- Lines one end of a screw hole through a drone arm and lets the arm turn between two plates.
- The arm is a carbon tube, 27 mm outside diameter with a 1 mm wall, with a plastic core inside. Both have a 6.1 mm cross hole.
- The plates stand 28 mm apart, centred on the tube.
- An M4 screw passes through. Another bush enters from the opposite side of the tube.
- Clamping force: about 625 N along the screw, which the tube must not feel.
- Side load: 445 N shared by two bushes.
- The arm swings by hand, a few times a day, and rubs on the plates in dust.
- Make 48,000 a year.

At 48,000 a year this is a job for bar-fed turning, and 6061-T6 cuts quickly and anodises well.

The shank is 13.5 mm long, half the tube's diameter, so two bushes meet in the middle and the clamping force runs through metal. At the chamfered end the ring measures about 9 mm², which gives 625 / 9 = 69 MPa, far below the alloy's yield.

The 6 mm shank leaves 0.05 mm around it for epoxy. The 4.2 mm bore lets the M4 screw turn and serves as the pivot's plain bearing.

A 10 mm flange, 0.5 mm thick, sits between tube and plate. Two flanges and the 27 mm tube make up the 28 mm gap. The flange rubs whenever the arm swings, so the piece is hard anodised and the rim is bevelled to keep it from scraping the plate.

The part in CadQuery (millimetres):

```python
"""Bush. Bearing for an arm screw, bonded into tube and insert; its hard anodised flange rubs on the plate"""

import cadquery as cq

TUBE_D = 27  # stock carbon tube 27 x 25
FLANGE_T = 0.5  # bush flange between tube and plate
BUSH_D, BUSH_FLANGE_D, BUSH_BORE = 6, 10, 4.2
BUSH_L = TUBE_D / 2  # two meet in the middle, so that the screw clamps through metal
EDGE = 0.3  # chamfer on turned edges

r, bore, flange = BUSH_D / 2, BUSH_BORE / 2, BUSH_FLANGE_D / 2
bush = (
    cq.Workplane("XZ")
    .polyline([(bore, -BUSH_L), (r - EDGE, -BUSH_L), (r, 2 * EDGE - BUSH_L), (r, 0), (flange, 0), (flange, FLANGE_T - EDGE),
               (flange - 1, FLANGE_T), (bore + EDGE, FLANGE_T), (bore, FLANGE_T - EDGE)])
    .close()
    .revolve(360, (0, 0, 0), (0, 1, 0))
)

result = bush
```
